Two wrist motors are plugged in through a window in the side of a robot's forearm. We need the lid for it, removable for service and tight to IP54.

From the window's centre, the opening reaches ±45 mm along the arm and ±30.5 mm across. Round it is a flat milled pad, 130 by 73 mm. Four M4 threads, 7 mm deep, stand at −55 and +54 mm along, ±13 mm across. A closed-cell foam gasket lies between, 2 mm thick and squeezed to 1.4; allow 0.05 MPa for its push. The arm works close to parts, so nothing should catch. 300 a year.

A flat plate does it, with no bends to make or to snag. It is 127 by 72 mm, just inside the pad, with 2 mm corner radii and four 4.5 mm holes for low button heads.

The screws sit only at the two ends, 109 mm apart, so the plate has to keep the foam squeezed in between. Beside the window the foam is 11 mm wide in all, so it pushes with 11 × 0.05 = 0.55 N per mm of length. As a beam, 3 mm of steel bows by about 0.03 mm, and nearly all of the 0.6 mm squeeze remains. At 1.5 mm it would bow eight times as far, and lose some 40% of the squeeze along the long sides.

I take DC01, laser-cut, tumbled to break the edges, and powder-coated.

CAD program (build123d, mm):

```python
"""Forearm side cover. x runs along the arm and y across it; the window's centre is at x = 809, y = 0, and the foam bears on the face at z = 0."""

import math
from functools import cache
from typing import NamedTuple
from build123d import *

STOCK = 3  # on machined faces of castings
LEAD = 0.5  # lead-in chamfers
DRILL_POINT = math.tan(math.radians(20))
PITCH = {3: 0.5, 4: 0.7, 5: 0.8, 6: 1, 8: 1.25, 10: 1.5, 12: 1.75, 16: 1.5, 58: 1}
CORE_DRILL = {3: 2.5, 4: 3.3, 5: 4.2, 6: 5, 8: 6.8, 10: 8.5, 12: 10.2, 16: 14.5, 58: 57}
CLEAR = {3: 3.4, 4: 4.5, 5: 5.5, 6: 6.6, 8: 9, 10: 11}
WAYS = {"+X": (1, 0, 0), "-X": (-1, 0, 0), "+Y": (0, 1, 0), "-Y": (0, -1, 0), "+Z": (0, 0, 1), "-Z": (0, 0, -1)}
CENTRE = (0, 0)


def plane(way, level):
    return {"X": Plane.YZ.offset(level), "Y": Plane.XZ.offset(-level), "Z": Plane.XY.offset(level)}[way[-1]]


def spot(way, level, about=CENTRE):
    return plane(way, level).from_local_coords(tuple(about))


def on(way, level, about=CENTRE, angle=0):
    """A place on a face: its z along way, its x turned by angle from the face's first coordinate."""
    toward = spot(way, 0, polar(1, angle))
    return Plane(spot(way, level, about), toward, WAYS[way]).location


def polar(r, angle, about=CENTRE):
    return about[0] + r * math.cos(math.radians(angle)), about[1] + r * math.sin(math.radians(angle))


def grid(us, vs):
    return [(u, v) for u in us for v in vs]


def oblong(u0, u1, v0, v1, r=0):
    return [(u0, v0, r), (u1, v0, r), (u1, v1, r), (u0, v1, r)]


def corner_ways(corners):
    """Each corner with its size (radius or chamfer) and the unit ways to the corners before and after it."""
    points = [Vector(*c[:2]) for c in corners]
    for k, c in enumerate(corners):
        yield points[k], c[2] if len(c) > 2 else 0, (points[k - 1] - points[k]).normalized(), (points[(k + 1) % len(points)] - points[k]).normalized()


def outline(corners, at=Plane.XY):
    """A sketch from corners (u, v) or (u, v, radius)."""
    turns = []
    for point, r, back, ahead in corner_ways(corners):
        half = math.acos(max(-1, back.dot(ahead))) / 2
        run = r / math.tan(half)
        turns.append((point + back * run, point + (back + ahead).normalized() * (r / math.sin(half) - r) if r else None, point + ahead * run))
    edges = []
    for (start, middle, end), following in zip(turns, turns[1:] + turns[:1]):
        if middle is not None:
            edges.append(Edge.make_three_point_arc(start, middle, end))
        if (following[0] - end).length > 1e-6:
            edges.append(Edge.make_line(end, following[0]))
    return at * Face(Wire(edges))


def turned(profile, at=Location()):
    """A round body, to be added to a piece or cut from it."""
    return at * Solid.revolve(outline(profile, Plane.XZ), 360, Axis.Z)


class Flat(NamedTuple):
    """A milled face or pocket, reached from way: all within corners is taken away down to level, but for a round spigot (d, about)."""

    way: str
    level: float
    corners: list
    height: float = 8
    spigot: tuple = None

    def rooms(self):
        area = outline(self.corners, plane(self.way, self.level))
        if self.spigot:
            d, about = self.spigot
            area = area.make_holes([Wire.make_circle(d / 2, Plane(on(self.way, self.level, about)))])
        return [Solid.extrude(area, Vector(WAYS[self.way]) * self.height)]


class Bore(NamedTuple):
    """A stepped bore: steps of (d, depth from the mouth) or (d, depth, lead-in)."""

    way: str
    level: float
    about: tuple
    steps: list

    def rooms(self):
        profile, top = [(0, 0)], 0
        for d, depth, *lead in self.steps:
            profile += [(d / 2 + lead[0], -top), (d / 2, -top - lead[0])] if lead else [(d / 2, -top)]
            profile.append((d / 2, -depth))
            top = depth
        return [turned(profile + [(0, -top)], on(self.way, self.level, self.about))]


class Lead(NamedTuple):
    """The lead-in chamfer on the end of a milled spigot, or on the far end of a bore."""

    way: str
    level: float
    about: tuple
    d: float
    bore: bool = False

    def rooms(self):
        r, out = self.d / 2, -1 if self.bore else 1
        return [turned([(r - out * (LEAD + 0.1), 0.1), (r + out * 0.1, 0.1), (r + out * 0.1, -LEAD - 0.1)], on(self.way, self.level, self.about))]


class Holes(NamedTuple):
    """A pattern of holes. kind: drill, ream, tap (blind), nut (tapped through) or sunk (for countersunk screws of size d); seat: a counterbore (d, depth)."""

    way: str
    level: float
    spots: list
    d: float
    depth: float
    kind: str = "drill"
    seat: tuple = None

    def rooms(self):
        r = CLEAR[self.d] / 2 if self.kind == "sunk" else self.d / 2
        profile = [(0, 0), (r, 0), (r, -self.depth)]
        if self.seat:
            profile[:2] = [(0, STOCK), (self.seat[0] / 2, STOCK), (self.seat[0] / 2, -self.seat[1]), (r, -self.seat[1])]
        if self.kind == "sunk":
            profile[1:2] = [(1.12 * self.d, 0), (r, r - 1.12 * self.d)]
        if self.kind == "tap":
            core = CORE_DRILL[self.d] / 2
            profile += [(core, -self.depth), (core, -self.depth - 2 * PITCH[self.d])]
        if self.kind == "ream":
            profile += [(r - 0.1, -self.depth), (r - 0.1, -self.depth - 0.55)]
        point = 0 if self.kind in ("nut", "sunk") else profile[-1][0] * DRILL_POINT
        return [turned(profile + [(0, profile[-1][1] - point)], on(self.way, self.level, about)) for about in self.spots]


def machine(cuts):
    """Takes faces and pockets, then bores, then holes out of the piece that is being built."""
    for kinds in ((Flat,), (Bore, Lead), (Holes,)):
        if rooms := [room for cut in cuts if isinstance(cut, kinds) for room in cut.rooms()]:
            add(rooms, mode=Mode.SUBTRACT)


class Sheet(NamedTuple):
    """A sheet piece: its flat face (corners run anticlockwise, underside at z = 0), holes (spots, d), windows, and flanges (from, to, angle, length) that fold up from its edges."""

    thickness: float
    corners: list
    holes: list
    windows: list = []
    flanges: list = []

    def build(self):
        t = self.thickness
        extrude(outline(self.corners), t, (0, 0, 1))
        for start, end, angle, length in self.flanges:
            along = Vector(*end) - Vector(*start)
            bend, way = (0, 2 * t), Vector(*polar(length, angle))
            with BuildSketch(Plane(Vector(*end), Vector(along.Y, -along.X), -along)) as section:
                with BuildLine():
                    inner, outer = [ThreePointArc(*[polar(r, a - 90, bend) for a in (0, angle / 2, angle)]) for r in (t, 2 * t)]
                    Polyline(inner @ 1, inner @ 1 + way, outer @ 1 + way, outer @ 1)
                    Line(inner @ 0, outer @ 0)
                make_face()
            extrude(section.sketch, along.length, -along)
        for corners in self.windows:
            extrude(outline(corners), t, (0, 0, 1), mode=Mode.SUBTRACT)
        for spots, d in self.holes:
            with Locations(*spots):
                Hole(d / 2, t)


SIDE_COVER_ENDS = (745, 872)
SIDE_COVER_HALF = 36
SIDE_COVER_BOLTS = grid((754, 863), (-13, 13))
SIDE_COVER = Sheet(3, oblong(*SIDE_COVER_ENDS, -SIDE_COVER_HALF, SIDE_COVER_HALF, 2), [(SIDE_COVER_BOLTS, CLEAR[4])])


def sheet_piece(sheet, cuts=()):
    with BuildPart() as piece:
        sheet.build()
        machine(cuts)
    return piece.part


@cache
def make_forearm_side_cover():
    return sheet_piece(SIDE_COVER)


result = make_forearm_side_cover()
```
